The speed dial on a laboratory drive head needs a scale behind it. This panel carries the scale and lies in a recess of the rounded housing. Datum: the middle of the recess.
- Recess: floor curved to 52 mm radius about an axis parallel to its length; 83 mm long at the crown, 48.5 mm along the curve, 1 mm deep. The panel must not stand proud.
- Dial: 29 mm across, on an axis 12 mm left of the middle. Its rim runs 1.2 mm above the recess floor at the crown.
- The dial's pointer sweeps 270°, with the gap at the bottom, and needs ten equal steps.
- Under the dial a nut, 10 mm across flats, fixes the potentiometer to the housing. It is fitted after the panel and must bear on the housing alone.
- Marks must survive daily wiping with ethanol.
- 3,000 a year.

A scale that is wiped every day should not rely on ink alone, so the marks are cut into the sheet. The panel is laser cut flat from 0.8 mm polycarbonate, engraved, then bent warm over a plain former to the recess's 52 mm radius and glued in. This needs no mould. Polycarbonate also bends cold without breaking, but the usual limit for a bend that stays under load is 100 times the thickness, here 80 mm. Held at 52 mm by the glue alone, the outer face would stay stretched by 0.4 / 52.4 = 0.8%, which is about 18 MPa, and ethanol could craze it from the ticks. Formed at about 155 °C and cooled on the former, the panel keeps its curve without that stress. Ethanol wiping is to be tested on it, and acetone must be kept off.

At 0.8 mm it lies 0.2 mm below the housing's surface and 0.4 mm under the dial's rim. The outline is 81 × 47 mm along the curve, which leaves about 1 mm at the ends of the recess and 0.7 mm along its sides. The corners are rounded to 3 mm.

A 20 mm hole on the dial's axis lets the nut and its spanner through to the housing, and the 29 mm dial hides it. Eleven ticks, 27° apart, mark the ten steps. They run from 16 to 18.5 mm radius, so they begin 1.5 mm outside the dial. Each is 0.3 mm wide and 0.3 mm deep.

The model, in CadQuery:

```python
"""Drive panel. The origin is on the axis of its curve, 52 mm under the middle of the recess's floor; x runs to the right and z out of the housing."""

import cadquery as cq
from math import atan2, cos, degrees, radians, sin

PANEL_L = 81
PANEL_ARC = 47
PANEL_R = 52
PANEL_T = 0.8
DIAL_U = -12
DIAL_SWEEP = 270
TICKS, TICK_R = 11, (16, 18.5)


def polar(r, angle):
    return r * cos(radians(angle)), r * sin(radians(angle))


def panel_ticks():
    """Both ends of each tick round the dial, in the flat."""
    return [[(DIAL_U + x, y) for x, y in (polar(r, 225 - DIAL_SWEEP * k / (TICKS - 1)) for r in TICK_R)] for k in range(TICKS)]


shrink = sin(PANEL_ARC / 2 / (PANEL_R + PANEL_T / 2)) * (PANEL_R + PANEL_T / 2) / (PANEL_ARC / 2)
outline = (
    cq.Workplane("XY", origin=(0, 0, 30))
    .rect(PANEL_L, PANEL_ARC * shrink)
    .extrude(30)
    .edges("|Z")
    .fillet(3)
)
panel = (
    cq.Workplane("YZ")
    .circle(PANEL_R + PANEL_T)
    .circle(PANEL_R)
    .extrude(60, both=True)
    .intersect(outline)
    .cut(cq.Workplane("XY", origin=(DIAL_U, 0, 30)).circle(10).extrude(30))
)
for (x0, y0), (x1, y1) in panel_ticks():
    bend = -degrees((y0 + y1) / 2 / (PANEL_R + PANEL_T / 2))
    tick = (
        cq.Workplane("XY")
        .box(TICK_R[1] - TICK_R[0], 0.3, 0.6)
        .rotate((0, 0, 0), (0, 0, 1), degrees(atan2(y1 - y0, x1 - x0)))
        .translate(((x0 + x1) / 2, 0, PANEL_R + PANEL_T))
        .rotate((0, 0, 0), (1, 0, 0), bend)
    )
    panel = panel.cut(tick)

result = panel
```
